On top of a walk-along machine's tiller sits a hollow steel head with a travel button for each thumb. This part closes the head and holds the buttons.

- Head: tube of 50 x 110 mm outside, 15 mm corner radii, 2 mm wall. Its lower end is welded shut, so nobody can reach inside once the top is on.
- Buttons: two, with M22 x 1 threaded bodies that go 42 mm deep and round flanges of 29 mm. They lie side by side along the 110 mm way.
- They must come out from above for replacement.
- Thumbs press with up to 100 N. The edge is touched all day, so nothing may stand out.
- 200 a year.

Since the head is closed below, a nut behind the panel could never be tightened. The buttons therefore screw straight into the cap, and that sets its thickness: 4 mm of S235 gives an M22 x 1 thread four full turns. It also makes the plate stiff enough for a thumb without ribs.

The outline is the head's own, 50 x 110 mm with 15 mm corners, so the weld can be ground flush and no edge stands out.

The two holes are 52 mm apart, 26 mm each side of the middle. This leaves 23 mm between the button flanges, so that one thumb doesn't press both, and 14.5 mm from each flange to the end of the cap. A laser cuts outline and holes in one go; then the threads are added and the upper edge is rounded.

The upper edge has a 1 mm radius all round, because a laser leaves it square and sharp, and hands touch it all day.

CAD program (CadQuery, mm):

```python
"""Head cap."""

import cadquery as cq

SIDES = (-1, 1)  # left, right
HEAD = (50, 110, 108, 15)  # deep, wide, high, corner
HEAD_CAP_T = 4
HEAD_CAP_EDGE = 1  # radius of the upper edge, which hands touch all day
HEAD_BUTTON_Y = 26
BUTTON_D = 22

deep, wide, _, corner = HEAD
cap = (
    cq.Workplane("XY")
    .box(deep, wide, HEAD_CAP_T, centered=(True, True, False))
    .edges("|Z")
    .fillet(corner)
    .faces(">Z")
    .edges()
    .fillet(HEAD_CAP_EDGE)
)
buttons = (
    cq.Workplane("XY")
    .pushPoints([(0, s * HEAD_BUTTON_Y) for s in SIDES])
    .circle(BUTTON_D / 2)  # M22 x 1
    .extrude(HEAD_CAP_T)
)

result = cap.cut(buttons)
```
